Two telescopic sleeves keep dust off the lifting screw of a bench tester. Over the last 10 mm of lift the outer sleeve has to pick up the inner one, which weighs about 3 N. Design the catch between them.

Diameters are about the common axis. The outer sleeve has a 53 mm bore. A groove in it, 54 mm across and 1.25 mm wide, lies with its middle 2 mm above the lower mouth, which has a 0.5 mm chamfer. The inner sleeve is 50 mm outside, with a bead of 52.6 mm at its top and a foot at its bottom, 59 mm across and 3 mm high, on which the outer sleeve's mouth can land.

The catch is put over the bead onto the inner sleeve first. Then the outer sleeve is pushed down over both until the catch springs into its groove. It must not rub on the 50 mm surface afterwards. Oil mist and fine grit are present. Quantity: 1,000 a year.

The catch must pass through a narrow gap and then grow into a groove, which calls for an open ring of spring wire.

During assembly the wire lies between the 50 mm sleeve and the 53 mm bore, where there is 1.5 mm. Wire of 1.2 mm passes with 0.3 mm to spare and also fits the 1.25 mm groove.

The wire must not lie on the inner sleeve's foot meanwhile. The outer sleeve would land there with the wire's middle 0.6 mm above the mouth and the groove's at 2 mm, so the wire would stay 1.4 mm short. Two loose half shells, 50.4 mm inside, 52.4 mm outside and 10 mm high, stand on the foot and hold the wire up. Once it has sprung in, the outer sleeve is lifted and they are taken away.

Seated, the ring is 54 mm outside and 51.6 mm inside. It therefore reaches 0.5 mm under the bead everywhere but at its opening, ample for 3 N, and stays 0.8 mm clear of the inner sleeve.

It spans 345°. The opening is 26.4 mm × 15° = 6.9 mm long. Closing the ring from 54 to 53 mm takes up π × 1 = 3.1 mm of that, so the ends do not meet. The wire is rolled wider than the groove and presses outward; the shape given is the seated one.

CAD program (CadQuery, mm):

```python
"""Sleeve ring. Sprung into the outer sleeve's mouth, it catches the inner sleeve's bead.

The origin is on the axis, level with the wire's middle, 2 mm above the outer sleeve's lower mouth."""

import cadquery as cq

OUTER_BORE = 53
CATCH_WIRE = 1.2
CATCH_GROOVE = 0.5
CATCH_ARC = 345
CATCH_R = OUTER_BORE / 2 + CATCH_GROOVE - CATCH_WIRE / 2


ring = (
    cq.Workplane("XZ")
    .moveTo(CATCH_R, 0)
    .circle(CATCH_WIRE / 2)
    .revolve(CATCH_ARC, (0, 0, 0), (0, 1, 0))
)

result = ring
```
